Inside a robot's slim link, a short vertical layshaft carries a small pulley between two bearings and a large pulley on top. A base holds the lower bearing; this piece holds the upper one. It must lift off with the shaft, to free the belt, and return to the same place.

Datum: shaft axis and top of the base (mm).

- Upper bearing: 13 outside diameter, 5 wide, lower face at z = 13. The shaft needs 0.2 end float.
- Small pulley: 17 across the flanges, z = 1 to 12. Its belt leaves toward +x, 21 wide at x = 12, and pulls with up to 170 N.
- Large pulley: 85 across, underside at z = 19.5. Its 15 mm holes pass over x = 0, y = ±21.
- Base: M3 threads at x = 0, y = ±21. Dowels 3 in diameter stand 5 high at (7.5, 21) and (-7.5, -21).

One per robot, 300 a year.

Height decides this piece. Between the small pulley and the large one there are 7.5 mm, and the bearing takes 5 of them. The roof is 6 mm thick, from z = 13 to 19, and leaves 0.5 mm under the large pulley.

The bearing's seat is cut 5.2 mm deep from below, which gives the end float. A lip 0.8 mm thick with an 11 mm hole stays above it and retains the outer ring.

The body is milled from 6061, 24 × 54 × 19 mm. Its legs stand 30 mm apart, so the belt, 21 mm wide there, passes freely. Each leg takes one M3 screw, with its head sunk 3.5 mm so that it clears the turning pulley. A key reaches it through that pulley's holes.

The dowels sit diagonally, one in a round hole and one in a slot that points at the first. Bearing seat, hole and slot are cut in one set-up, so the two bearings line up again after every belt change.

The part in CadQuery (millimetres):

```python
"""Layshaft bridge. It lifts off with the layshaft, which frees the wrist belt.

Heights count from the link's underside: the top of the base, z = 0 in the brief, is z = 16 here."""

import math

import cadquery as cq

CLEAR = {3: 3.4, 4: 4.5, 5: 5.5, 6: 6.6, 8: 9, 10: 11}
COUNTERBORE = {3: 6.5, 4: 8, 5: 10, 6: 11}
LEAD_IN = 0.4
SLIP = 0.03  # the slot is this much wider than its dowel
END_FLOAT = 0.2  # of the layshaft between its bearing seats
SMALL_DOWEL = 3
DOWEL_FLOAT = 0.5  # the second dowel of a pair stands in a slot that points at the first, with this much room each way
ARM2_LEDGE = 9.5
BRIDGE_BEARING = (6, 13, 5)
FOOT_H = 6.5
LAY_BRIDGE, LAY_LEG_Y, LAY_ROOF, LAY_SINK = (12, 27), 15, (29, 35), 3.5  # half length and half width; inside of its legs; its roof
BRIDGE_BOLTS, BRIDGE_DOWELS, BRIDGE_DOWEL_SEAT = [(0, 21), (0, -21)], [(7.5, 21), (-7.5, -21)], 5.5


def level(z):
    return cq.Workplane("XY", origin=(0, 0, z))


def mouth(x, y, z, reach=2.5):
    """Selects the edges of a hole's mouth, by their centres."""
    return cq.selectors.BoxSelector((x - reach, y - reach, z - 0.1), (x + reach, y + reach, z + 0.1))


FOOT_TOP = ARM2_LEDGE + FOOT_H

(x, y), (ceiling, roof) = LAY_BRIDGE, LAY_ROOF
first, second = BRIDGE_DOWELS

body = (
    level(FOOT_TOP)
    .rect(2 * x, 2 * y)
    .extrude(roof - FOOT_TOP)
    .edges("|Z")
    .fillet(3)
    .cut(level(FOOT_TOP).rect(2 * x, 2 * LAY_LEG_Y).extrude(ceiling - FOOT_TOP))
)

# the bearing's seat, and the opening above it
body = body.cut(level(ceiling).circle(BRIDGE_BEARING[1] / 2).extrude(BRIDGE_BEARING[2] + END_FLOAT))
body = body.cut(level(ceiling).circle((BRIDGE_BEARING[1] - 2) / 2).extrude(roof - ceiling))

body = (
    body.copyWorkplane(level(roof))
    .pushPoints(BRIDGE_BOLTS)
    .cboreHole(CLEAR[3], COUNTERBORE[3], LAY_SINK)
)

# the first dowel's blind seat
body = body.cut(level(FOOT_TOP).pushPoints([first]).circle(SMALL_DOWEL / 2).extrude(BRIDGE_DOWEL_SEAT))
body = body.cut(level(FOOT_TOP).pushPoints([first]).circle((SMALL_DOWEL - 0.2) / 2).extrude(BRIDGE_DOWEL_SEAT + 1))

# A milled slot for the second dowel of the pair. Its flanks clock the piece, and the dowels' distance may stray.
slot_angle = math.degrees(math.atan2(first[1] - second[1], first[0] - second[0]))
body = body.cut(
    level(FOOT_TOP)
    .pushPoints([second])
    .slot2D(SMALL_DOWEL + SLIP + 2 * DOWEL_FLOAT, SMALL_DOWEL + SLIP, slot_angle)
    .extrude(BRIDGE_DOWEL_SEAT)
)

# lead-ins of the bearing's seat, the dowel's seat and the slot
result = body.edges(
    mouth(0, 0, ceiling) + mouth(*first, FOOT_TOP) + mouth(*second, FOOT_TOP)
).chamfer(LEAD_IN)
```
